Inside a vacuum interrupter, arcs throw metal vapour and droplets at a bellows only 0.12 mm thick. Design the guard that rides on the moving stem and protects it. Datum is the front face of a 29 mm collar on the stem, facing away from the contacts. The stem beyond it is 21.9 mm in diameter. The guard sits on the collar and is brazed to the stem. The bellows, 44 mm outside and 32 mm bore, is brazed onto the guard in turn, so the guard must also hold vacuum against about 115 N of gas load. The ceramic around it has a 64 mm bore. At assembly a vapour shield with a 53 mm mouth is slid over the guard from the end cap's side; it comes to rest 3.5 mm beyond the datum, toward the contacts. The end cap lies 40 mm from the datum when closed, and the stem moves 10 mm toward it. Three interrupters a switch make 6,000 pieces a year.

A cup does both jobs: its floor closes the vacuum between stem and bellows, and its wall shades the bellows from the arc. I draw it from 1 mm stainless 304, which gives off little gas in vacuum and draws well. At 6,000 a year a blanking and drawing tool is worthwhile. 

The hole is 22 mm, a close gap for braze round the 21.9 mm stem. The gas load presses the floor against the collar, so the joint isn't peeled.

The wall is 51 mm outside. It clears the bellows by 2.5 mm and the ceramic by 6.5 mm. The vapour shield's mouth sets the limit: it passes over the wall with 1 mm to spare all round. The cup is 16 mm high and covers the first 15 mm of the bellows, the part nearest the arc. With the stem fully open its rim is still 14 mm from the end cap. The bend has a 2 mm inside radius, twice the sheet thickness.

The model, in FreeCAD:

```python
"""Bellows shield."""

from math import cos, radians, sin
import FreeCAD as App
import Part
from FreeCAD import Vector

SHIELD_T = 1
BOTTLE_STEM_D = 22
BELLOWS_SHIELD = (25, 16)


def line(a, b):
    return Part.LineSegment(a, b).toShape()


def bend(centre, r):
    """A quarter turn in the XZ plane, from straight down to +x."""
    points = [centre + Vector(r * cos(radians(a)), 0, r * sin(radians(a))) for a in (-90, -45, 0)]
    return Part.Arc(*points).toShape()


t = SHIELD_T
r = 2 * t  # inside radius of the bend
bore = BOTTLE_STEM_D / 2
outside = BELLOWS_SHIELD[0] + t / 2
inside = outside - t
height = BELLOWS_SHIELD[1]
centre = Vector(inside - r, 0, t + r)

profile = Part.Wire([
    line(Vector(bore, 0, 0), Vector(centre.x, 0, 0)),
    bend(centre, r + t),
    line(Vector(outside, 0, centre.z), Vector(outside, 0, height)),
    line(Vector(outside, 0, height), Vector(inside, 0, height)),
    line(Vector(inside, 0, height), Vector(inside, 0, centre.z)),
    bend(centre, r),
    line(Vector(centre.x, 0, t), Vector(bore, 0, t)),
    line(Vector(bore, 0, t), Vector(bore, 0, 0)),
])

shell = Part.Face(profile).revolve(Vector(0, 0, 0), Vector(0, 0, 1), 360)

result = shell
Part.show(result)
```
